When the coolant in a machine's tank runs low, the pump's first impeller stands just above the surface. This part turns on the same shaft below it and lifts coolant into its inlet.

- Datum: the underside of its hub, z = 0, up toward the impeller.
- Shaft: 10 mm with two flats 8.5 mm apart. It turns counter-clockwise seen from above, at 3,450 rpm.
- It is clamped with 3 kN between a 16 mm ring below and a 15 mm sleeve above.
- The impeller's inlet is a 35 mm hole in a fixed plate whose underside is at z = 7.5 mm.
- Free room: radius 50 mm, and 20 mm below the datum outside the clamping ring.
- The level may fall to about z = 4 mm.
- Emulsion at 60 °C, with grit and chips under 4 mm. 20,000 a year.

It only has to lift coolant a few millimetres, so a flat propeller is enough and a full helix isn't needed. I blank it from 1.5 mm 304 and twist the blades in a second press stroke.

The disc is 40 mm across, a little wider than the 35 mm inlet above it. Four slots, 2 mm wide, part the blades so that each can twist without tearing its neighbour. The blades are flat at 8 mm radius and reach about 23° at the tip, with the leading edge down, so counter-clockwise rotation pushes coolant up. Their top edges reach about z = 5 mm, which clears the plate at 7.5 mm.

The hub stays flat out to 8 mm radius, just enough for the 16 mm clamping ring. Its hole follows the shaft, 10.1 mm round and 8.6 mm across the flats, so the flats drive it even if the clamp slackens.

CAD program (CadQuery, mm):

```python
"""Priming screw."""

import math
import cadquery as cq

PRIMER_D, PRIMER_T, PRIMER_HUB, PRIMER_SLOT, PRIMER_TWIST, PRIMER_BLADES = 40, 1.5, 8, 2, 25, 4
DRIVE_D = 10
DRIVE_AF = 8.5


def tan(degrees):
    return math.tan(math.radians(degrees))


def drive_hole():
    flats = cq.Workplane("XY").box(DRIVE_AF + 0.1, 2 * DRIVE_D, 2 * PRIMER_D)
    return cq.Workplane("XY").circle(DRIVE_D / 2 + 0.05).extrude(PRIMER_D, both=True).intersect(flats)


def primer_blade(low, high):
    """The twisted sheet of one blade, from low to high above the hub's underside."""
    reach = PRIMER_D / 2 + 1
    rise = reach * tan(PRIMER_TWIST)
    sheet = (
        cq.Workplane("YZ", origin=(PRIMER_HUB, 0, 0))
        .polyline([(-reach, low), (reach, low), (reach, high), (-reach, high)])
        .close()
        .workplane(offset=reach - PRIMER_HUB)
        .polyline([(-reach, low + rise), (reach, low - rise), (reach, high - rise), (-reach, high + rise)])
        .close()
        .loft(ruled=True)
    )
    sector = (
        cq.Workplane("XY")
        .polyline([(0, 0), (reach, -reach), (reach, reach)])
        .close()
        .extrude(PRIMER_D, both=True)
    )
    return sheet.intersect(sector)


def primer_outline():
    slots = (
        cq.Workplane("XY")
        .polarArray(PRIMER_HUB + 0.5 + PRIMER_D / 4, 180 / PRIMER_BLADES, 360, PRIMER_BLADES)
        .slot2D(PRIMER_D / 2, PRIMER_SLOT)
        .extrude(PRIMER_D, both=True)
    )
    return (
        cq.Workplane("XY")
        .circle(PRIMER_D / 2)
        .extrude(PRIMER_D, both=True)
        .cut(slots)
        .cut(drive_hole())
    )


screw = cq.Workplane("XY").box(2 * PRIMER_HUB, 2 * PRIMER_HUB, PRIMER_T, centered=(True, True, False))
blade = primer_blade(0, PRIMER_T)
for i in range(PRIMER_BLADES):
    screw = screw.union(blade.rotate((0, 0, 0), (0, 0, 1), i * 360 / PRIMER_BLADES))

result = screw.intersect(primer_outline(), clean=True)
```
